Level top of a delivery robot's chassis, 50 a year, outdoors. Datum: centre, (x forward, y left), mm.

- Below: tub walls, inside at y ±136, x ±385. Its electronics are reached from above.
- Above: upright wall along y ±251.
- Steering motors, 42 diameter, at (302, ±190), (-218, ±190), swinging ±11 in x. Hoods 96 x 54 inside; M4 at ±63 in x.
- Guide posts, 16 diameter, at (±404, ±110); M4 at ±18 in y.
- Scanners, 84 diameter, at (445, 268), (-445, -268); lead grommets, 12, at (403, 226), (-403, -226).
- Antenna studs M12 at (468, -160), (-468, 160).
- Covers, 1,020 x 670 outside, hang by M4: y ±314 at x -410, -300, -140, 0, 190, 358, 415; x 489 at y ±110, ±215; x -489 at y ±135, ±215.
- Suspension stops push up 800 N at (337, ±231), (-253, ±231), where they touch at full tilt.

One flat sheet locates the covers, the deck's guides and the motor hoods, so I laser-cut it from 4 mm 5052 and tap it before welding. All positions then come from one cut. M4 gets over five turns in 4 mm, which saves loose nuts at 38 places.

The plate is 996 x 646, so it stays inside the covers' outline and leaves 9 mm outside their screws. A hatch of 744 x 272 opens the tub over its full width.

The motor openings are 96 x 54. A motor swings to 32 mm from the opening's centre, which leaves 16 at each end. Posts and scanners get 1 mm all round.

A stop's 800 N lands between the tub wall and the upright wall, 20 mm from the latter, which takes most of it. A motor opening comes within 16 mm of the stop's centre, so the plate's strength there is to be tested.

CAD program (CadQuery, mm):

```python
"""Top plate."""

import math
import cadquery as cq

FRONT_X, REAR_X, STEER_Y = 302, -218, 250  # steering axes
CORNERS = [(FRONT_X, 1), (REAR_X, 1), (FRONT_X, -1), (REAR_X, -1)]
MODULE = 1.5
GEAR_TEETH = 60
PINION_TEETH = 20
PINION_AT = MODULE * (GEAR_TEETH + PINION_TEETH) / 2
TUB_Y = 136
TOP_T = 4
HOOD_L = 96
HOOD_W = 54
HOOD_SCREW_X = 63
HATCH_X = 372
HALF_L = 510
HALF_W = 335
CORNER_R = 65
BEVEL = 12
SKIN_SCREW_IN, SIDE_SCREWS, CORNER_SCREWS, NOSE_SCREWS, TAIL_SCREWS = 21, (-140, 0, 190), (-300, -410, 358, 415), (-215, -110, 110, 215), (-215, -135, 135, 215)
SCANNER_AT = (445, 268)
SCANNER_D = 84
SCANNER_HEAD_D = 100
PAD_HOLE = 12
POSTS = [(x, y) for x in (-404, 404) for y in (-110, 110)]
POST_D = 16
SLEEVE_SCREW_Y = 18
ANTENNAS = [(468, -160), (-468, 160)]


def circle(pcd, count, start=0):
    """Points on a bolt circle."""
    return [(pcd / 2 * math.cos(a), pcd / 2 * math.sin(a)) for a in (math.radians(start + 360 * k / count) for k in range(count))]


def moved(points, at):
    return [(x + at[0], y + at[1]) for x, y in points]


def opposite(points):
    """The points and their like, turned half round."""
    return [*points, *[(-x, -y) for x, y in points]]


def pair(reach):
    return [(-reach, 0), (reach, 0)]


SKIN_Y, SKIN_X = HALF_W - SKIN_SCREW_IN, HALF_L - SKIN_SCREW_IN
SKIN_SCREWS = [*[(x, s * SKIN_Y) for row in (SIDE_SCREWS, CORNER_SCREWS) for s in (1, -1) for x in row], *[(SKIN_X, y) for y in NOSE_SCREWS], *[(-SKIN_X, y) for y in TAIL_SCREWS]]
HOODS = [(x, s * (STEER_Y - PINION_AT)) for x, s in CORNERS]
HOOD_SCREWS = [p for hood in HOODS for p in moved(pair(HOOD_SCREW_X), hood)]
SLEEVE_SCREWS = [(x, y + s * SLEEVE_SCREW_Y) for x, y in POSTS for s in (-1, 1)]
PAD_LEAD = moved(circle(SCANNER_HEAD_D + 20, 1, 225), SCANNER_AT)[0]  # in the scanner's blind quarter

hatch = cq.Workplane("XY").rect(2 * HATCH_X, 2 * TUB_Y).extrude(TOP_T).edges("|Z").fillet(6)
hoods = cq.Workplane("XY").pushPoints(HOODS).rect(HOOD_L, HOOD_W).extrude(TOP_T).edges("|Z").fillet(HOOD_W / 2 - 1)

plate = (
    cq.Workplane("XY")
    .rect(2 * (HALF_L - BEVEL), 2 * (HALF_W - BEVEL))
    .extrude(TOP_T)
    .edges("|Z")
    .fillet(CORNER_R - BEVEL)
    .cut(hatch)
    .cut(hoods)  # the steering motors swing through
)

result = (
    plate.faces(">Z")
    .workplane(origin=(0, 0, TOP_T))
    .pushPoints(opposite([SCANNER_AT]))
    .hole(SCANNER_D + 2)
    .pushPoints(POSTS)
    .hole(POST_D + 2)
    .pushPoints(ANTENNAS)
    .hole(12.2)
    .pushPoints(opposite([PAD_LEAD]))
    .hole(PAD_HOLE)
    .pushPoints(SLEEVE_SCREWS + SKIN_SCREWS + HOOD_SCREWS)
    .hole(4)
)
```
